Installers tighten each breaker terminal with a screwdriver, flat or cross, to 2 N m. The screw turns on the spot and draws a tapped cage up round the wire. There are four terminals, so plan for 2,000,000 screws a year.

Heights are from the copper tongue on which the screw's tip stands.

- **Cage:** tapped M5 x 0.8, and countersunk at 90° to 6 mm across on top. Its top is 4.4 high when open, and it must be able to rise by 7 mm.
- **Case:** the driver comes in through a 6.8 mm hole on the screw's axis. The roof round that hole has its underside 14.1 high. The screw must not fall out through it, even with the breaker upside down. The nearest wall, beside a rivet, stands 3.9 mm from the axis.
- **Load:** about 2 kN along the screw at full torque, taken by the tip.

The breaker sits indoors at -25 to +60 °C.

A headed screw with a rolled thread suits two million a year. I use 23MnB4 wire, tempered to class 8.8 and zinc plated.

The length under the head is 11.5 mm. The cage's top rises to 4.4 + 7 = 11.4 mm, so it can close fully and still miss the head by 0.1 mm. The thread runs to 0.8 mm below the head, and the cage's countersink takes its run-out.

The head is 7.4 mm across, wider than the 6.8 mm hole, which keeps the screw captive. It is 2.4 mm high and stops 0.2 mm below the roof, so it turns freely. Its upper edge is rounded to 0.8 mm.

The head takes both drivers: a cross recess 2 mm deep, and a slot 1 mm wide and 1 mm deep across the full head. The recess ends 0.4 mm above the head's underside, so the shank stays solid.

At the thread, 2 kN gives 2000/14.2 = 141 MPa, and the full torque adds 16 × 2000/(π × 4.25³) = 133 MPa of shear. Class 8.8 yields at about 640 MPa, which leaves a good margin.

The model, in OpenSCAD:

```openscad
// Terminal screw. z = 0 is the head's underside; the tip, which stands on the tongue, is at z = -SCREW_L.

$fn = 96;

eps = 0.01;
SCREW_D = 5;
SCREW_L = 11.5;
HEAD_D = 7.4;
HEAD_H = 2.4;
HEAD_EDGE = 0.8;
CROSS = [[2.4, -0.5], [2.4, 0.5], [1.1, 0.5], [1.3, 1.3], [0.5, 1.1]];
CROSS_DEPTH = 2;
SLOT_W = 1;
SLOT_DEPTH = 1;

function at_angle(radius, angle, about = [0, 0]) =
    about + radius * [cos(angle), sin(angle)];

function turned(point, angle) =
    [point.x * cos(angle) - point.y * sin(angle),
     point.x * sin(angle) + point.y * cos(angle)];

RECESS = [for (a = [0:90:270]) for (p = CROSS) turned(p, a)];

module screw_profile() {
    edge_centre = [HEAD_D / 2 - HEAD_EDGE, HEAD_H - HEAD_EDGE];
    steps = $fn / 4;
    polygon(concat(
        [[0, -SCREW_L], [SCREW_D / 2, -SCREW_L], [SCREW_D / 2, 0], [HEAD_D / 2, 0]],
        [for (i = [0:steps]) at_angle(HEAD_EDGE, 90 * i / steps, edge_centre)],
        [[0, HEAD_H]]
    ));
}

difference() {
    rotate_extrude() screw_profile();

    // straight-walled cross recess
    translate([0, 0, HEAD_H - CROSS_DEPTH])
        linear_extrude(CROSS_DEPTH + eps) polygon(RECESS);

    translate([0, 0, HEAD_H - SLOT_DEPTH])
        linear_extrude(SLOT_DEPTH + eps) square([HEAD_D + 1, SLOT_W], center = true);
}
```
